An adjusting screw turns by hand in a steel wall and must not move endways, because it sets the centre line of a strip guide. Design the bearing between the two.

1. The wall is 8 mm thick and has a 14 mm reamed bore.
2. The screw's shank is 9.92 mm.
3. A 20 mm collar on the inner side and a 40 mm one on the outer side are fixed to the shank. Their 10 mm bores have 0.5 mm chamfers. They are set in place at assembly and turn with it. Neither may rub on the wall.
4. Thrust is 20 N in normal use, either way, and about 0.8 kN if the screw is forced at an end stop.
5. It turns a few times a week in a clean room, and nobody will oil it often.
6. 20 are needed a year.

Slow turning with rare oiling suits phosphor bronze against steel. The bush is turned from bar and pressed into the wall with 0.04 mm of interference. Its 10 mm bore closes by about as much, which leaves roughly 0.04 mm of play on the shank.

Both ends are thrust faces. On the inner side a flange 20 mm across and 2 mm thick takes the collar and passes its thrust to the wall. On the outer side the bush stands 0.5 mm proud, so the larger collar runs on bronze and not on the wall. That makes it 10.5 mm long.

The outer end is the smaller face: the collar touches about 47 mm² of it, from the 11 mm mouth of the collar's own bore to the bush's outer chamfer. Forced thrust gives 800 / 47 = 17 MPa there, for a moment only. Thrust from that side bears on the press fit; if the bush ever crept, the collar would land on the wall after 0.5 mm.

The model, in CadQuery:

```python
"""Screw bush."""

import cadquery as cq

PRESS = 0.04
SCREW_D = 10
WALL_Y = (78, 104)
WALL_T = 8
SCREW_BUSH_D = 14
COLLAR_D = 20
SCREW_BUSH_Y = (WALL_Y[1] - 2, WALL_Y[1] + WALL_T + 0.5)

SCREW_BUSH_L = SCREW_BUSH_Y[1] - SCREW_BUSH_Y[0]

bush = (
    cq.Workplane("XY")
    .circle(COLLAR_D / 2)
    .extrude(WALL_Y[1] - SCREW_BUSH_Y[0])
    .union(cq.Workplane("XY").circle((SCREW_BUSH_D + PRESS) / 2).extrude(SCREW_BUSH_L))
    .cut(cq.Workplane("XY").circle(SCREW_D / 2).extrude(SCREW_BUSH_L))
    .faces("<Z or >Z")
    .edges()
    .chamfer(0.3)
)

result = bush
```
